Users of a syringe pump set the plunger's end point by clamping a stop anywhere along a hardened 6 mm h6 guide rod. The pusher runs against it until the motor stalls, with up to 370 N along the rod. Measured from the rod's axis, the stop has to pass through an 18 mm round opening in the pusher's front plate, and the deck lies 15.5 mm below. Every millimetre of its length along the rod is lost from the plunger's travel. It is set with the pump's 2.5 mm hex key at about 2.5 N m, then slid by hand when loose, and gets wiped with water or 70% ethanol. We build 3,000 pumps a year, with one stop in each.

A plain ring with one radial set screw is short and grips a rod at any place. A 2.5 mm key fits an M5 set screw. At 2.5 N m it presses with about 2.5 / (0.2 x 0.005) = 2,500 N, and with friction of 0.15 at the screw and at the bore opposite it holds 2 x 2,500 x 0.15 = 750 N, twice the stall load. The grip on a hardened rod is still to be tested.

The ring is 16 mm across. That leaves 1 mm all round in the 18 mm opening, and a wall of 4.95 mm, enough to bury a 5 mm long screw. At 7 mm long it keeps 1 mm of metal on each side of the thread; more would only cost travel. The 6.1 mm bore slides freely on the rod.

I turn it from 303 stainless bar, which machines easily and needs no coating against wiping. The two outer edges have 0.4 mm chamfers; the bore's edges have none and are only deburred.

The part in build123d (millimetres):

```python
"""Stop collar. The rod's axis is z, so the deck lies to the side, not below."""

from build123d import *

CHAMFER = 0.4
COLLAR_D = 16
COLLAR_BORE = 6.1
COLLAR_T = 7
COLLAR_SCREW = 5
UP = (Align.CENTER, Align.CENTER, Align.MIN)
FROM_X = Rot(0, -90, 0)

with BuildPart() as collar:
    Cylinder(COLLAR_D / 2, COLLAR_T, align=UP)
    chamfer(collar.edges().filter_by(GeomType.CIRCLE), CHAMFER)
    Hole(COLLAR_BORE / 2, COLLAR_T)
    with Locations(Pos(0, 0, COLLAR_T / 2) * FROM_X):
        Cylinder(COLLAR_SCREW / 2, COLLAR_D, align=UP, mode=Mode.SUBTRACT)  # M5

result = collar.part
```
